A heavy transport vehicle's suspension arm turns on a pin held by two lugs, in a bay beside a main beam. The bay needs a bottom that keeps the lugs from moving when the vehicle brakes.

Datum: the point below the pin's middle, level with the beam's underside; x along the vehicle, y outward, z up.

- Two cross walls face the bay at x = -105 and 105.
- The beam is 100 wide, from y = -245 to -145, with its underside at z = 0.
- The lugs are 20 thick and run from wall to wall. They stand at z = 0, with their middles at y = -103 and 103.
- The arm's underside is at z = 20 and dips about 2 as it swings.
- Braking pushes the outer lug 13.4 kN along x, either way.
- Water must not collect.
- 80 a year.

The braking force acts 248 mm out from the beam's side, and the upright walls are weak against a push along x. A flat plate joining beam, walls and lugs is stiff in just that direction.

It is laser-cut from 6 mm S355, 210 x 355 mm, and welded in. The 210 fills the bay from wall to wall. Taken alone as a bracket from the beam, the plate sees 13.4 kN x 248 mm = 3.3 kN m. Its section modulus is 6 x 210²/6 = 44,100 mm³, so the stress is 75 MPa.

The inner edge laps 80 mm under the beam. The outer edge runs 17 mm past the outer lug, which leaves a ledge for that lug's weld. The plate lies wholly below z = 0, so the arm keeps its 20 mm. A 20 mm drain hole sits in the middle of the width, where bending stress is lowest. It drains only the space between the lugs: without a hole of its own, the narrow pocket between the inner lug and the beam would hold water. That pocket is 32 mm wide, from y = -145 to -113. A 16 mm hole at x = 0, y = -129 drains it, and leaves 8 mm on each side for the welds.

CAD program (build123d, mm):

```python
"""Cradle floor. Laps under the main beam, and boxes a cradle's two walls and both lugs: a brake stop moves the outer lug 0.12. Drawn under the pivot, with its underside at z = 0: its top, here at z = 6, is the brief's z = 0."""

from build123d import *

MEMBER_T, MEMBER_X = 10, (290, 1030, 1550)  # centre, caster and end cross members
FLOOR_T = 6
CASTER_Y = 615
PIVOT_X = 920
CRADLE = 2 * (MEMBER_X[1] - MEMBER_T / 2 - PIVOT_X)  # a pivot's lugs span from a side outrigger to the caster member
CRADLE_FLOOR = (390, 745)
DRAIN_D = 20
LUG_DRAIN = (16, -129)  # diameter and y of the hole that drains the pocket between the inner lug and the beam
UP = (Align.CENTER, Align.CENTER, Align.MIN)
CUT = Mode.SUBTRACT


def disc(d, z0, z1, mode=Mode.ADD, at=((0, 0),), plane=Plane.XY):
    """Round bosses or holes from z0 to z1 over the plane."""
    with Locations(*[plane * Pos(x, y, z0) for x, y in at]):
        Cylinder(d / 2, z1 - z0, align=UP, mode=mode)


def block(x0, x1, y0, y1, z0, z1, mode=Mode.ADD):
    with Locations(((x0 + x1) / 2, (y0 + y1) / 2, (z0 + z1) / 2)):
        Box(abs(x1 - x0), abs(y1 - y0), abs(z1 - z0), mode=mode)


with BuildPart() as floor:
    block(-CRADLE / 2, CRADLE / 2, CRADLE_FLOOR[0] - CASTER_Y, CRADLE_FLOOR[1] - CASTER_Y, 0, FLOOR_T)
    disc(DRAIN_D, 0, FLOOR_T, CUT)
    disc(LUG_DRAIN[0], 0, FLOOR_T, CUT, [(0, LUG_DRAIN[1])])

result = floor.part
```
